A gearbox on a tracked base sticks out inboard of its welded hood, where stones and ruts can reach its screws. It needs a surround, made as two equal halves, upper and lower.

All sizes are from the gearbox axis and, lengthwise, from the hood's inboard edge:
- the hood is of 6 mm sheet, its rear half an octagon 112 mm from axis to inner flats; ahead of the axis it runs on to an upright end plate, 167.5 mm from the axis;
- the gearbox, 216 mm in diameter, must slide out inboard through the surround;
- sixteen screw heads, 16 mm across, stand on a 198 mm circle;
- the gearbox's end face, with oil plugs and the motor's flange, is 93 mm inboard and must stay within reach;
- the ground is 186 mm below the axis, and the base may touch down here.

Yearly need: 120 halves.

One shape serves above and below if it is half an octagon, split level with the axis. I laser-cut it from 6 mm S355 and fold it with four 45° bends at 8 mm inside radius, so no rolling is needed.

The inner flats are 115 mm from the axis. The 216 mm gearbox passes with 7 mm to spare, and the screw heads, which reach 107 mm, stay covered. Being 3 mm larger than the hood's octagon, the guard's edge steps by half a sheet thickness and leaves a corner for the joining weld along the top, rear and underside. The guard's front does not meet the hood, which runs on to the end plate: an opening 46 mm wide stays between guard and plate. Mud can enter the hood there and must be washed out, but only what passes the gap round the gearbox, 7 mm at the flats and 16 mm in the bends, gets from there to the screw heads. It is 80 mm long, so the gearbox's end face stands 13 mm clear for the plugs and motor. The underside lies 121 mm below the axis, which leaves only 65 mm to the ground. That is the price of enclosing the gearbox, and the reason for 6 mm sheet.

CAD program (build123d, mm):

```python
"""Guard half, drawn as the upper one with y up.

The gearbox axis is z; z = 0 is halfway along the guard, 40 mm inboard of the hood's edge.
GUARD_X and HOOD_X, the guard's two ends, are measured from the vehicle's middle.
"""

import math
from build123d import *

SHEET_T = 6
BEND_R = 8
GUARD_X = 308
HOOD_X = 388
GUARD_IN = 115


def bent(line, thick=SHEET_T, radius=BEND_R):
    """Section of a bent sheet; line runs along its inner face and turns to the right at each corner."""
    points = [Vector(*p) for p in line]
    normals = [Vector(a.Y - b.Y, b.X - a.X).normalized() for a, b in zip(points, points[1:])]
    mitres = [normals[0], *((m + n) / (1 + m.dot(n)) for m, n in zip(normals, normals[1:])), normals[-1]]
    outer = [p + m * thick for p, m in zip(points, mitres)]
    with BuildSketch() as section:
        with BuildLine():
            FilletPolyline(*points, radius=radius)
            FilletPolyline(*outer, radius=radius + thick)
            Line(points[0], outer[0])
            Line(points[-1], outer[-1])
        make_face()
    return section.sketch


GUARD_FACET = GUARD_IN * math.tan(math.pi / 8)
GUARD_LINE = [(-GUARD_IN, 0), (-GUARD_IN, GUARD_FACET), (-GUARD_FACET, GUARD_IN), (GUARD_FACET, GUARD_IN), (GUARD_IN, GUARD_FACET), (GUARD_IN, 0)]

with BuildPart() as guard:
    extrude(bent(GUARD_LINE), amount=(HOOD_X - GUARD_X) / 2, both=True)

result = guard.part
```
